A dead-weight hardness tester gains 392 N of test force when this weight hangs on its 20 : 1 lever, and every total force must be right within 1 %. With the top face of the weight below as datum, it stands on that face round a centring cone 2 mm high that narrows from 70 to 66 mm, and carries the next weight, whose underside has a recess 2.2 mm deep and 70.4 mm wide at its mouth; a 12 mm hanger rod passes up the middle. When it is not wanted, two fork arms with inner faces 97 mm apart catch it by 6 mm pins, 24 mm long, at a height of 31 mm and reaching 56 mm from the axis, and the rod must then sink through without touching; it works inside a closed frame, and 1,000 are needed a year.

The lever needs 392 / 20 = 19.6 N, which is 2.0 kg with the pins. A steel disc 90 mm across passes between the fork arms with 3.5 mm on each side. At 41.2 mm high, less bore and recess, it weighs 1.99 kg, and the two pins add 0.01 kg. It is turned from free-cutting bar and blackened, since rust would change its mass.

On top is the same 45° cone, 70 to 66 mm, and underneath a recess 0.2 mm deeper and 0.4 mm wider than the cone. The weights therefore centre each other, but rest on their flat faces.

The 15 mm bore leaves 1.5 mm round the hanger rod, so a parked weight takes no load from it and gives it none. The pin holes are reamed for a press fit, 13 mm deep, and let the pins stand out 11 mm. Each carries about 10 N. At 31 mm they lie above the centre of mass, so the parked weight hangs upright.

The model, in OpenSCAD:

```openscad
// Middle weight.

$fn = 192;

FLOAT = 0.2;
TIGHT = 0.03;  // interference of pins from 4 to 8, twice the tolerance of their reamed holes
// the hanger rod sinks through a parked weight without touching it
WEIGHT_D = 90;
WEIGHT_BORE = 15;
NEST_D = 66;
NEST_H = 2;
MIDDLE_H = 41.2;
MIDDLE_Z = 348;
WEIGHT_PIN = [6, 24];
WEIGHT_PIN_X = 32;
KNOB_Z = 401;
LOBE_R = 13;
LOBE_LIFT = 7;
FORK_PIN = [6, 10];
FORK_GAP = 1;
FORK_RISE = LOBE_R + LOBE_LIFT + FORK_PIN[0] / 2;
MIDDLE_PIN_Z = KNOB_Z - FORK_RISE + FORK_GAP - MIDDLE_Z;
SIDES = [1, -1];
EDGE_R = 1;
eps = 0.01;

// Drills up along z from the origin.
module drill(d, depth) {
    translate([0, 0, -eps])
        cylinder(d = d, h = depth + eps);
}

// A blind reamed socket; the drill goes a little further.
module ream(d, depth, lead_in = FLOAT) {
    drill(d, depth);
    drill(round((d - FLOAT) * 10) / 10, depth + 1);
    translate([0, 0, -eps])
        cylinder(r1 = d / 2 + lead_in + eps, r2 = d / 2 - lead_in, h = 2 * lead_in + eps);
}

// A disc with a cone on top, which centres the next weight.
module weight_blank(height) {
    rotate_extrude() {
        hull() {
            square([WEIGHT_D / 2 - EDGE_R, height]);
            for (z = [EDGE_R, height - EDGE_R])
                translate([WEIGHT_D / 2 - EDGE_R, z])
                    circle(EDGE_R);
        }
        polygon([
            [0, 0],
            [NEST_D / 2 + NEST_H, height],
            [NEST_D / 2, height + NEST_H],
            [0, height + NEST_H]
        ]);
    }
}

module weight(height, pin_z) {
    difference() {
        weight_blank(height);
        translate([0, 0, -eps])
            cylinder(r1 = NEST_D / 2 + NEST_H + FLOAT + eps, r2 = NEST_D / 2, h = NEST_H + FLOAT + eps);
        drill(WEIGHT_BORE, height + NEST_H + eps);
        for (s = SIDES)
            translate([s * WEIGHT_D / 2, 0, pin_z])
                rotate([0, -s * 90, 0])
                    ream(WEIGHT_PIN[0] - TIGHT, WEIGHT_D / 2 - WEIGHT_PIN_X);
    }
}

weight(MIDDLE_H, MIDDLE_PIN_Z);
```
